Inside a cart, a laser source of 48 kg, 400 mm wide and 540 mm long, slides in from the side and rests 403.5 mm above the ground. This part carries it between side walls 447 mm apart, from 120 to 928 mm behind the cart's front. The walls are open beside the source, from 130 to 806 mm. The source has M6 threads in its underside at ±150 mm from the midline, 250 and 710 mm back. Cords lie below, so everything under 378 mm must stay free. Cables and hoses pass up through 64 mm grommets: on the midline at 170 and 850 mm, and 174 mm to the right at 860 mm. A year's need is 150.

The walls are open beside the source, so the shelf carries it lengthwise to their closed ends. The source's stiff case bears near its own ends, at most 80 mm from closed wall. A quarter of the weight, 118 N, gives 9.4 N·m there. A side lip of 22 x 1.52 mm alone would see about 77 MPa, so thin DC01 will do.

It is laser-cut and folded into a tray with its lips down. Lips that stood up would bar the source's way in from the side. They are 22 mm deep and end 381.5 mm above the ground, clear of the cords, and give the walls' closed ends a face to weld to.

Three 64 mm holes take the grommets, and four of 6.6 mm let screws up into the source from below.

The model, in CadQuery:

```python
"""Cart shelf."""

import cadquery as cq

CLEARANCE = {3: 3.4, 4: 4.5, 4.2: 4.8, 5: 5.5, 6: 6.6, 8: 9, 10: 11, 12: 13.5, 16: 17.5}
CART_HALF = 225
CART_L = 930
SKIN = 1.52
SHELF_Z = 402
BAY_FRONT = 120
TRAY_LIP = 22
SOURCE_Y = 480
BUNDLE_HOLE = 64
SHELF_HOLES = [(0, 170), (0, 850), (174, 860)]

INNER = CART_HALF - SKIN


def channel(plane, origin, half, span, t, lip):
    """A sheet with its top at the origin and two opposite flanges folded down; half is to the flanges' outsides."""
    return (
        cq.Workplane(plane, origin=origin)
        .moveTo(-half, -lip)
        .lineTo(-half, -2 * t)
        .tangentArcPoint((-half + 2 * t, 0), relative=False)
        .lineTo(half - 2 * t, 0)
        .tangentArcPoint((half, -2 * t), relative=False)
        .lineTo(half, -lip)
        .lineTo(half - t, -lip)
        .lineTo(half - t, -2 * t)
        .tangentArcPoint((half - 2 * t, -t), relative=False)
        .lineTo(-half + 2 * t, -t)
        .tangentArcPoint((-half + t, -2 * t), relative=False)
        .lineTo(-half + t, -lip)
        .close()
        .extrude(span / 2, both=True)
    )


def cart_tray(z, t, y0, y1):
    """A tray between the side frames; its flanges lie against them."""
    origin = (0, (y0 + y1) / 2, z)
    sides = channel("XZ", origin, INNER, y1 - y0 - 4 * t, t, TRAY_LIP)
    ends = channel("YZ", origin, (y1 - y0) / 2, 2 * (INNER - 2 * t), t, TRAY_LIP)
    return sides.union(ends)


shelf = (
    cart_tray(SHELF_Z + SKIN, SKIN, BAY_FRONT, CART_L - SKIN)
    .copyWorkplane(cq.Workplane("XY", origin=(0, 0, SHELF_Z + SKIN)))
    .pushPoints(SHELF_HOLES)
    .hole(BUNDLE_HOLE)
    .center(0, SOURCE_Y)
    .rarray(2 * 150, 2 * 230, 2, 2)
    .hole(CLEARANCE[6])
)

result = shelf
```
